Design one bush for three places in a small servo, 4,500 a year.

Each place is an aluminium housing with a blind seat, 4 mm H7 and 2.05 deep. The steel pin or journal in it is 1.98 mm thick. A gear's shoulder stands 0.2 mm off the housing's face, and the journal goes on 2 mm beyond the shoulder, with a 0.2 mm chamfer at its end. The gear must not rub on the aluminium, and should keep 0.05 mm of end play against the bush.

In one place the pin stands still and pushes with up to 290 N. In the other two a journal turns at up to 920 rpm, with 125 N at stall. There is grease and no water. The bush must stay put without glue.

Steel shouldn't run in aluminium, so the bush is free-cutting brass C360, turned from bar and reamed.

Its length follows from the gap at the shoulder. Of the 0.2 mm, 0.05 is end play, so the bush stands 0.15 proud and takes the gear's thrust on its own face. With the 2.05 mm seat that makes 2.2 mm.

The outside is 4.02 mm, a light press in the 4 mm seat that holds without glue. The bore is 2 mm, 0.02 over the journal. Pressing the bush in closes it by up to about 0.01 mm, which still leaves the journal free to turn.

About 1.55 mm of the bore carries load between the chamfers. The worst pressure is 290 / (1.98 × 1.55) = 94 MPa, on a pin that stands still, and brass takes that. Both outer edges have 0.2 mm chamfers for pressing in, and one end of the bore is countersunk to lead in the journal.

The model, in OpenSCAD:

```openscad
// Pin bush. It stands on the floor of its seat at z = 0; the countersunk end is the one that stands proud.

$fn = 96;

LEAD_IN = 0.2;
PRESS = 0.02;
PIN_BORE = 2; // reamed
BUSH_D = 4;
BUSH_L = 2.2;
length = BUSH_L;
bore = PIN_BORE;

outer_r = (BUSH_D + PRESS) / 2;

// Half section: x is the radius, y the height
rotate_extrude()
    polygon([
        [bore / 2, 0],
        [outer_r - LEAD_IN, 0],
        [outer_r, LEAD_IN],
        [outer_r, length - LEAD_IN],
        [outer_r - LEAD_IN, length],
        [bore / 2 + LEAD_IN, length],
        [bore / 2, length - LEAD_IN]
    ]);
```
